Fitters reach a driver board inside a film carriage through a window in its flat steel back, and this part closes the lower end of that window. From the window's lower left corner, the opening is 94 mm wide; a fixed panel covers it from 101 mm upward, the bolt heads of a slider on the mast block access above 101 mm too, the back ends 15 mm below the window, and M4 threads stand at x -8 and 102, at heights 18 and 88. It must come off with the carriage on the mast and keep fingers and film scraps out of a 24 V circuit; it carries no load, and 250 a year are needed.

The slider decides the height: the hatch ends 100 mm above the window's lower edge, 1 mm below both the slider's bolt heads and the fixed panel. Unscrewed, it moves out and down without touching the mast.

It is 124 x 110 mm, so it overlaps the window by 15 mm at each side and 10 mm at the foot, and no finger gets past its edge. Four 4.5 mm holes take M4 screws.

With no load to carry, a flat 1.5 mm sheet is stiff enough between screws 110 mm apart. It needs no fold. Laser-cut galvanised DX51D goes straight from the sheet to assembly without coating; the 3 mm corner radii take off the sharp points.

The part in CadQuery (millimetres):

```python
"""Hatch. The window's lower left corner lies at x 156, y 48; y runs up, and z runs outward from the carriage's back."""

import cadquery as cq

CLEAR = {3: 3.4, 4: 4.5, 5: 5.5, 6: 6.6, 8: 9, 10: 11}  # ISO 273 medium
HATCH_X = (141, 265)
HATCH_T = 1.5
HATCH_Z = (38, 148)
HATCH_SCREWS = [(x, z) for x in (148, 258) for z in (66, 136)]

hatch = (
    cq.Workplane("XY")
    .box(HATCH_X[1] - HATCH_X[0], HATCH_Z[1] - HATCH_Z[0], HATCH_T, centered=False)
    .translate((HATCH_X[0], HATCH_Z[0], 0))
    .edges("|Z")
    .fillet(3)
)
hatch = hatch.cut(
    cq.Workplane("XY").pushPoints(HATCH_SCREWS).circle(CLEAR[4] / 2).extrude(HATCH_T)
)

result = hatch
```
